Each air cylinder has two of these screws, 100,000 a year. They throttle the air that slows the piston, and the user sets them with a 2.5 mm hexagon key.

Depths are from the side face of the aluminium cap. A steel retaining ring, 5.8 mm inside, has its underside at 2.5 mm. From there an 8 mm bore runs to 10.7 mm, an M5 x 0.5 thread to 16.3 mm, and a 4.5 mm hole to 17.5 mm. The edge of a 2 mm seat lies at 18.0 mm. Air enters from the side at 14.5 mm and leaves through the seat.

An O-ring, 6 x 1 mm, must seal the 8 mm bore at every setting. The air reaches 1.5 MPa. Someone will keep unscrewing it: that must neither push the ring out nor let the needle fly.

Fine control and a thread that turns freely in aluminium suggest brass, turned from bar, with the hexagon broached.

A cone at 10° to the axis fills the 2 mm seat when screwed home. Each 0.5 mm turn then opens the gap by 0.09 mm all round.

The thread's end sets the safety. It lies 8.1 mm below the top of the collar, while ring and thread are 8.2 mm apart. Unscrewed, the needle runs out of its thread 0.1 mm before its collar meets the ring and then turns idle, so the key can't jack the ring out. That gives eight turns of travel.

The collar is 7.9 mm across, wider than the ring's hole. Its groove, 6.5 mm at the root, squeezes the O-ring from 1 to 0.75 mm and keeps it in the bore even when the needle is fully out. The key reaches the 5.2 mm head through the ring; beyond three turns open, the head itself passes into the ring.

CAD program (CadQuery, mm):

```python
"""Cushion needle; z = 0 is the top of its collar, 6.5 mm below the cap's side face when screwed home, and +z points into the cap."""

import math
import cadquery as cq

SMALL_BREAK = 0.3
RECESS_L = 2.5
NEEDLE_BORE_L = 10.7
NEEDLE_M = 5
NEEDLE_PITCH = 0.5
NEEDLE_DRILL_D, NEEDLE_DRILL_L = NEEDLE_M - NEEDLE_PITCH, 17.5
SEAT_D = 2
DRILL_POINT = 140
NEEDLE_TURNS = 8
NEEDLE_RUN_OUT = 0.1  # it leaves its thread this far before the retainer, so no key can jack that out
NEEDLE_HEAD_D, NEEDLE_HEAD_L = 5.2, 2.5
NEEDLE_KEY, NEEDLE_KEY_PLAY, NEEDLE_KEY_L, NEEDLE_PILOT_L = 2.5, 0.05, 2.5, 3
COLLAR_D, COLLAR_LAND, COLLAR_GROOVE_D, COLLAR_GROOVE_W = 7.9, 0.8, 6.5, 1.4
NEEDLE_NECK_D, NEEDLE_NECK_L = 4.2, 1.5
NEEDLE_L, NEEDLE_CONE = 13.8, 10
NEEDLE_EDGE = 0.2
COLLAR_L = 2 * COLLAR_LAND + COLLAR_GROOVE_W
POINT_SLOPE = 1 / math.tan(math.radians(DRILL_POINT / 2))
NEEDLE_THREAD_END = NEEDLE_BORE_L - RECESS_L - NEEDLE_RUN_OUT
NEEDLE_SHUT = RECESS_L + NEEDLE_TURNS * NEEDLE_PITCH
SEAT_EDGE = NEEDLE_DRILL_L + (NEEDLE_DRILL_D - SEAT_D) / 2 * POINT_SLOPE


def half_section(points):
    """The half section (radius, z) of a round piece."""
    return cq.Workplane("XZ").polyline(points).close()


def drilled(d, depth):
    """The foot of a drilled hole, from its full diameter to the point."""
    return [(d / 2, depth), (0, depth + d / 2 * POINT_SLOPE)]


def stepped_hole(points):
    """A round hole (radius, depth) along +z."""
    return half_section([(0, 0), *points]).revolve(360, (0, 0, 0), (0, 1, 0))


def needle_cone_r(z):
    """The cone fills its seat when the needle is screwed home."""
    return SEAT_D / 2 + (SEAT_EDGE - NEEDLE_SHUT - z) * math.tan(math.radians(NEEDLE_CONE))


head, collar, edge, neck_end = NEEDLE_HEAD_D / 2, COLLAR_D / 2, NEEDLE_EDGE, COLLAR_L + NEEDLE_NECK_L
outline = [(0, -NEEDLE_HEAD_L), (head - edge, -NEEDLE_HEAD_L), (head, edge - NEEDLE_HEAD_L), (head, 0), (collar, 0),
           (collar, COLLAR_LAND), (COLLAR_GROOVE_D / 2, COLLAR_LAND), (COLLAR_GROOVE_D / 2, COLLAR_L - COLLAR_LAND),
           (collar, COLLAR_L - COLLAR_LAND), (collar, COLLAR_L - edge), (collar - edge, COLLAR_L), (NEEDLE_NECK_D / 2, COLLAR_L),
           (NEEDLE_NECK_D / 2, neck_end), (NEEDLE_M / 2, neck_end), (NEEDLE_M / 2, NEEDLE_THREAD_END - SMALL_BREAK),
           (NEEDLE_M / 2 - SMALL_BREAK, NEEDLE_THREAD_END), (needle_cone_r(NEEDLE_THREAD_END), NEEDLE_THREAD_END),
           (needle_cone_r(NEEDLE_L), NEEDLE_L), (0, NEEDLE_L)]
pilot = stepped_hole([(NEEDLE_KEY / 2, 0), *drilled(NEEDLE_KEY, NEEDLE_PILOT_L)])
socket = (  # socket for a 2.5 mm ISO 2936 key
    cq.Workplane("XY", origin=(0, 0, -NEEDLE_HEAD_L))
    .polygon(6, (NEEDLE_KEY + NEEDLE_KEY_PLAY) / math.cos(math.pi / 6))
    .extrude(NEEDLE_KEY_L)
)
needle = (
    half_section(outline)
    .revolve(360, (0, 0, 0), (0, 1, 0))
    .cut(pilot.translate((0, 0, -NEEDLE_HEAD_L)))
    .cut(socket)
)

result = needle
```
